Background: a chain conveyor has two parallel rails, and cross pieces keep them at the right distance.

What it must do:
- Fill the 420 mm between the rails' inner sides, with its underside flush with theirs.
- Go in from below after a shaft has joined the rails near one end.
- The rails' inner sides are plain at this height. A flat joining plate lies under each joint, screwed to the rail; its other M8 hole lies 22.5 mm in from the rail's inner side, on the cross piece's centreline.
- Take a side push of 100 N from a pallet, outward on either rail.
- One of the cross pieces also leads a 5 mm cable from one rail to the other, out of harm's way.
- Needed: 48 a year, for a dry hall.

Nothing can be screwed into the ends, because the rails offer no hole or slot there. The joint therefore lies underneath, and the cross piece needs an M8 fixing in its lower face near each end.

A 45 x 45 mm slotted profile in anodised 6063 gives that without machining: a hammer nut in the lower slot can stand anywhere, including 22.5 mm from the end. The side slots are 10.2 mm wide at the mouth, so the 5 mm cable lies inside one of them. The length of 420 mm sets the rails' distance directly, so the saw cut must be square and true to length. A 100 N push outward on a rail pulls at the cross piece, with only 0.11 MPa on its 920 mm² of section. The nut could slide along its slot, so friction at the joining plate carries the pull: at a coefficient of 0.15 that asks 670 N of clamping, and a tightened M8 gives several times as much. No holes, no threads: saw it and it is finished.

CAD program (build123d, mm):

```python
"""Conveyor tie, drawn upright: z runs along its length, from one rail's inner side to the other's. Any of its four slots can face down."""

from build123d import *

SIDES = (-1, 1)
GRID, HALF = 45, 22.5
SLOT, LIP, CAVITY, CAVITY_WALL, SLOT_DEPTH = 10.2, 4.5, 20.2, 5.5, 12.5
CORE = 6.8
PROFILE_WALL = 2.2
PROFILE_R = 3
TRACK_W = 510


def t_slot(depth):
    """Slot 10 in a face at y = 0, cut toward -y."""
    side = [(SLOT / 2, 0), (SLOT / 2, -LIP), (CAVITY / 2, -LIP), (CAVITY / 2, -LIP - CAVITY_WALL), (CAVITY / 2 - depth + LIP + CAVITY_WALL, -depth)]
    with BuildSketch() as slot:
        Polygon(*[(-x, y) for x, y in side], *side[::-1], align=None)
    return slot.sketch


def profile_section(cells):
    """Profile 45 x 45 (one cell) or 90 x 45 (two)."""
    cores, end = [(k - (cells - 1) / 2) * GRID for k in range(cells)], cells * HALF
    void = HALF - CAVITY / 2 - 2 * PROFILE_WALL
    with BuildSketch() as section:
        RectangleRounded(cells * GRID, GRID, PROFILE_R)
        with Locations(*[Location((x, side * HALF), 90 - 90 * side) for x in cores for side in SIDES], *[Location((side * end, 0), -90 * side) for side in SIDES]):
            add(t_slot(SLOT_DEPTH), mode=Mode.SUBTRACT)
        with GridLocations(2 * (end - PROFILE_WALL) - void, 2 * (HALF - PROFILE_WALL) - void, 2, 2):
            Rectangle(void, void, mode=Mode.SUBTRACT)
        if cells == 2:
            Rectangle(GRID - CAVITY - 2 * PROFILE_WALL, GRID - 2 * PROFILE_WALL, mode=Mode.SUBTRACT)
        with Locations(*[(x, 0) for x in cores]):
            Circle(CORE / 2, mode=Mode.SUBTRACT)
    return section.sketch


with BuildPart() as tie:
    extrude(profile_section(1), TRACK_W - 2 * GRID)

result = tie.part
```
